Each wheel leg of our robot is steered by a gearbox that rides on the steering shaft. A torque arm stops its case from turning. Design the fixed point that this arm is bolted to.

The datum is the steering axis where it meets the flat top of the supporting beam. That beam is a closed steel box section, 200 wide and 100 high with a 5 mm wall, and nobody can reach inside it. The torque arm ends in a rubber bush 140 from the axis, on the beam's centre line. The bush has a steel inner sleeve, 12 bore and 24 long, whose lower face is 25 above the beam.

Peak steering torque is 450 N m in either direction, reversing all day. Mud and water get there. Four legs per robot and 20 robots make 80 pieces a year.

At 140 from the axis, 450 N m becomes 3.2 kN across the beam, first one way and then the other. The bolt needs a deep thread, but the beam's wall offers only 5 mm and no nut can be held inside.

A solid bar supplies the thread and the height together. I saw it 130 long from drawn S235 round bar, 40 across. It goes down through both walls of the beam and is welded all round to each from outside. It stands 25 above the top, so it meets the bush's sleeve without packing, and 5 below the underside, to give the lower weld an edge; the leg turns 52 below the beam there. M12 is tapped 25 deep from above, so an M12 x 45 bolt engages 21 mm after passing the sleeve.

I ask the beam's designer for a 40.5 hole through both walls, on the centre line and 140 from the steering axis.

The force acts at mid-sleeve, 37 above the beam: 3.2 kN x 37 mm = 119 N m. That bends the bar by 19 MPa. The hole is tapped in a jig.

A 50 x 30 block welded on top would be simpler, but the beam's wall under it is too weak. Such a block rocks on a 5 mm plate that spans 190, and about 46 N m enters the plate on each side. Over the block's 50 length that is 46 N m / 208 mm³ = 220 MPa, first one way and then the other. The edge of such a weld bears a swing of about 80 MPa two million times; at 440 MPa the wall cracks after some 12,000 full reversals.

The bar passes the moment on as 4.6 kN along the upper wall and 1.3 kN along the lower one, and hardly bends either. The upper weld is 126 long, so 4.6 kN is 12 MPa on a 3 mm throat. At the upper wall the bar leans by 126 N m x 95 mm / (3 x 210,000 MPa x 125,700 mm⁴) = 0.00015. For the 75 mm of plate on each side, held at the beam's corners, that means 5.6 x 210,000 MPa x 2.5 mm x 0.00015 / 75 mm = 6 MPa. The push along the wall adds 4.6 kN / (126 mm x 5 mm) = 7 MPa at the weld. Together that is 13 MPa each way: a swing of 26, well under 80.

The part in CadQuery (millimetres):

```python
"""Gearbox bar."""

import cadquery as cq

SEAT_BAR, SEAT_THREAD = (40, 130, 25), 25  # bar: diameter, length, height above the beam; depth of its M12
TORQUE_BUSH = (12, 30, 24, 20)


def make_gearbox_bar():
    """Takes the bolt of the gearbox's torque arm, and goes through both walls of the beam. The origin is on the beam's top under that bolt, 140 from the steering axis; x runs along the beam."""
    diameter, length, height = SEAT_BAR
    top = cq.Workplane("XY", origin=(0, 0, height))
    bar = top.circle(diameter / 2).extrude(-length)
    return bar.cut(top.circle(TORQUE_BUSH[0] / 2).extrude(-SEAT_THREAD))


result = make_gearbox_bar()
```
